In an outrunner motor the outside turns. This part joins the shaft to the steel ring that holds the magnets, and closes the motor on top. Heights are from the motor's foot.

- Shaft: 2.99 mm, to be held without play.
- Steel ring: bore 25.4 mm, outside 28 mm, top at 14.5 mm.
- Twelve magnets, 5 mm wide and 1.1 mm thick, are glued inside the ring, evenly spaced, with their tops at 12.5 mm. They must find their places without a separate jig.
- The gap between magnets and stator is only 0.25 mm.
- Upper bearing: top at 12.5 mm. Only its inner ring, 4.3 mm across, may be touched.
- Coils rise to 13.7 mm, between 6.6 and 9.9 mm radius, and need cooling air.
- A propeller adapter, 8 mm across, sits on top at 19 mm.
- Speed up to 7,800 rpm, torque up to 0.09 N m.

With 0.25 mm of air gap, the ring must run true to the shaft. Shaft bore and ring spigot are therefore turned in one chucking, from 6061-T6, which is light and not magnetic. Both are press fits: 2.97 mm on the shaft, and 25.43 mm in the ring.

The spigot runs on down as a thin skirt that ends in a comb. Twelve pockets, 5.1 mm wide and 1 mm deep, set each magnet's angle, and their floors at 12.5 mm set its height.

In the middle, a boss of 4.2 mm reaches down to the bearing and touches only the inner ring. An 8 mm hub above it lengthens the grip on the shaft.

The underside lies at 16 mm, 2.3 mm above the coils. Three curved vents, 6 mm wide, leave three spokes of at least 3.7 mm and let air through. The crown slopes from a flat 14 mm top, where the adapter sits, to a rim 2.5 mm high. Hollow, comb and vents are milled after turning.

CAD program (OpenSCAD, mm):

```openscad
// Rotor bell. Vented bell; the pockets of its comb set each magnet's place and height.

$fn = 96;
eps = 0.01;

MOTOR_D = 28;
MOTOR_H = 19;
TUBE_TOP = 12.5;
LEAD_IN = 0.3;
RING_WALL = 1.3;
RING_TOP = 14.5;
RING_BORE = MOTOR_D - 2 * RING_WALL;
MAGNETS = 12;
MAGNET_W = 5;
MAGNET_Z = 5.5;
MAGNET_H = 7;
MAGNET_TOP = MAGNET_Z + MAGNET_H;
// the bell's skirt ends in a comb, with a pocket for each magnet
SKIRT_BORE = 23.6;
COMB_Z = MAGNET_TOP - 1;
POCKET_W = MAGNET_W + 0.1;
BELL_Z = 16;
BELL_RIM_TOP = 17;
BELL_CROWN_D = 14;
BELL_HUB_D = 8;
BELL_HUB_Z = 13;
BELL_BOSS_D = 4.2;
// both pressed
SPIGOT_D = RING_BORE + 0.03;
BELL_BORE = 2.97;
VENTS = 3;
VENT_R = 8.5;
VENT_W = 6;
VENT_ANGLE = 50;

bore = BELL_BORE / 2;

// Points along an arc, without its end point.
function arc(r, from, to, centre = [0, 0], steps = 48) =
    [for (i = [0 : steps - 1])
        let (a = from + (to - from) * i / steps)
        centre + r * [cos(a), sin(a)]];

// An arc-shaped slot with round ends.
module vent() {
    a = VENT_ANGLE / 2;
    polygon(concat(
        arc(VENT_R + VENT_W / 2, -a, a),
        arc(VENT_W / 2, a, a + 180, VENT_R * [cos(a), sin(a)]),
        arc(VENT_R - VENT_W / 2, a, -a),
        arc(VENT_W / 2, 180 - a, 360 - a, VENT_R * [cos(a), -sin(a)])
    ));
}

module body() {
    rotate_extrude()
        polygon([
            [bore, TUBE_TOP],
            [BELL_BOSS_D / 2, TUBE_TOP],
            [BELL_BOSS_D / 2, BELL_HUB_Z],
            [BELL_HUB_D / 2, BELL_HUB_Z],
            [BELL_HUB_D / 2, BELL_Z],
            [SKIRT_BORE / 2, BELL_Z],
            [SKIRT_BORE / 2, COMB_Z],
            [SPIGOT_D / 2 - LEAD_IN, COMB_Z],
            [SPIGOT_D / 2, COMB_Z + LEAD_IN],
            [SPIGOT_D / 2, RING_TOP],
            [MOTOR_D / 2, RING_TOP],
            [MOTOR_D / 2, BELL_RIM_TOP],
            [BELL_CROWN_D / 2, MOTOR_H],
            [bore + LEAD_IN, MOTOR_H],
            [bore, MOTOR_H - LEAD_IN]
        ]);
}

difference() {
    body();

    for (i = [0 : VENTS - 1])
        rotate([0, 0, i * 360 / VENTS])
            linear_extrude(height = MOTOR_H + eps)
                vent();

    // magnet pockets
    for (i = [0 : MAGNETS - 1])
        rotate([0, 0, i * 360 / MAGNETS])
            translate([SKIRT_BORE / 2 - (MOTOR_D - SKIRT_BORE) / 2, -POCKET_W / 2, COMB_Z - eps])
                cube([MOTOR_D - SKIRT_BORE, POCKET_W, MAGNET_TOP - COMB_Z + eps]);
}
```
